- Closes the air space of a 10 µL hand-held pipette round its moving piston. A leak shows directly in the delivered volume.
- Piston: ground stainless, 1.01 mm across, greased. It enters from above, slides 15.5 mm, and may meet no more than 3 N of drag.
- Heights count from a ledge in the tip holder. Above the ledge the bore is 5.6 mm across, with 1.5 mm of height free.
- Below the ledge is a gland 3.1 mm across and 1.6 mm deep. It holds a rubber O-ring of 1.5 mm bore and 1.0 mm section. An air passage of 1.96 mm leads on down.
- A flat retainer, 5.3 mm across with a 1.4 mm hole, presses on the part's top with 3.6 to 5.3 N.
- Sample vapour, 70% ethanol, and steam at 121 °C for 20 minutes.
- 20,000 a year.

The part has to hug a sliding piston with under 3 N of drag and also close the way along the holder's wall. PTFE slides easily and bears steam and ethanol. It does not flow into a mould like most plastics, so I turn it from rod.

- **Lip:** the 0.95 mm bore is 0.06 mm tight on the piston. The neck is 1.5 mm outside, so the lip is only 0.275 mm thick and can give. I estimate 0.4 to 1.6 N of drag, still to be tested.
- **O-ring:** between neck and gland it has (3.1 − 1.5) / 2 = 0.8 mm, a 20% squeeze. That presses the lip on to the piston and seals the wall.
- **Flange:** 5.2 mm across and 0.8 mm thick, it lies on the ledge under the retainer.
- **Countersink:** 2.3 mm wide at the top, it leads the piston in and keeps nearly all of the stiff flange off it.

The bore is drilled and sized in solid rod before the lip is cut, because the thin lip would yield under the drill.

The part in build123d (millimetres):

```python
"""Seal. z = 0 is the flange's top, so the ledge in the tip holder is at z = -0.8; the lip points down."""

from build123d import *

SEAL_D, SEAL_T, SEAL_NECK, SEAL_L, SEAL_BORE = 5.2, 0.8, 1.5, 2.3, 0.95
SEAL_MOUTH = 2.3  # countersunk, so that only the thin lip and the flange's last 0.125 mm touch the greased piston; the O-ring presses the lip on to it
HIGH = (Align.CENTER, Align.CENTER, Align.MAX)

with BuildPart() as part:
    Cylinder(SEAL_D / 2, SEAL_T, align=HIGH)
    Cylinder(SEAL_NECK / 2, SEAL_L, align=HIGH)
    Cylinder(SEAL_BORE / 2, SEAL_L, align=HIGH, mode=Mode.SUBTRACT)
    Cone(0, SEAL_MOUTH / 2, SEAL_MOUTH / 2, align=HIGH, mode=Mode.SUBTRACT)

result = part.part
```
